Part of a hand-set fastener for perforated sheets in a school kit. A four-legged sleeve already sits in the hole; this part is pushed into it by thumb and spreads the legs. Depths are from the top of the sleeve's collar.

- The hole is 3.7 mm and each leg 0.65 mm thick. Together with this part they must fill the hole.
- The legs begin to bend outward at 3.65 mm.
- Past that they narrow to a throat: 1.1 mm wide at 5.0 mm before setting, 2.1 mm wide at 5.3 mm once the legs lean out as they should.
- The part must click home, stay in under vibration, and come out undamaged when a thin fork is pushed under its head.
- The collar is 7.9 mm across, and the next fastener may sit 8 mm away.
- 320,000 a year, 32 to a robot.

The stem follows from the hole: 3.7 - 2 x 0.65 = 2.4 mm. Its nose starts at 1.1 mm, the width of the closed throat, and widens to full size over 1.5 mm, so the thumb spreads the legs gradually.

Behind the nose the pin narrows to a 2.1 mm waist at 5.3 mm depth, and the legs' throat clicks in there. The bulb stands out 0.15 mm all round. Its back is a ramp of 35 degrees to the axis: steep enough to hold, yet a fork can pull it through again. A square shoulder could tear the legs or itself.

The head is 7.9 mm across, like the collar, and 1.2 mm high. Its underside rises 0.2 mm over the outer 0.8 mm to let the fork in.

PA6 is tough, and slides on the legs well enough for a joint that is set only now and then. At this number the pin is moulded, parted along its axis so that waist and undercut release freely.

CAD program (build123d, mm):

```python
"""Short pin."""

import math
from build123d import *

HOLE = 3.7
SHEET = 1.5
SHANK_D = 3.6
STEM_D = 2.4
COLLAR_T = 0.8
KNEE = 0.15
FLARE = 17
THROAT_D, THROAT_AT = 1.1, 1.35              # narrowest bore of the sleeve as moulded, and its distance from the knee
PIN_RAMP, PIN_NOSE = 35, 2.3                 # back of the pin's bulb, from the axis, and the pin's length past the throat
SHORT_RIVET = (2 * SHEET, 7.9, 1.2)


def on_tail(grip, depth, below, flare):
    """Radius and z of a point of a leg that lies so deep under its outer face and so far past the knee."""
    sin, cos = math.sin(math.radians(flare)), math.cos(math.radians(flare))
    return (HOLE if flare else SHANK_D) / 2 + below * sin - depth * cos, KNEE - grip - below * cos - depth * sin


def throat(grip, flare):
    return on_tail(grip, (SHANK_D - THROAT_D) / 2, THROAT_AT, flare)


def rivet_pin(grip, head, height):
    """The legs' throat clicks into the waist behind the bulb. The head is undercut for the fork that levers the pin out over the bulb's ramp."""
    (waist, z), stem = throat(grip, FLARE), STEM_D / 2
    neck, knee, ramp = z - COLLAR_T, KNEE - grip - COLLAR_T, (stem - waist) / math.tan(math.radians(PIN_RAMP))
    with BuildPart() as part:
        with BuildSketch(Plane.XZ):
            with BuildLine():
                Polyline((0, height), (0, neck - PIN_NOSE), (THROAT_D / 2, neck - PIN_NOSE), (stem, neck - 0.8), (stem, neck - ramp), (waist, neck),
                         (stem, knee), (stem, 0), (head / 2 - 0.8, 0), (head / 2, 0.2), (head / 2, height - 0.6))
                ThreePointArc((head / 2, height - 0.6), (head / 2 - 0.4, height - 0.25), (head / 2 - 1.4, height))
                Line((head / 2 - 1.4, height), (0, height))
            make_face()
        revolve(axis=Axis.Z)
    return part.part


result = rivet_pin(*SHORT_RIVET)
```
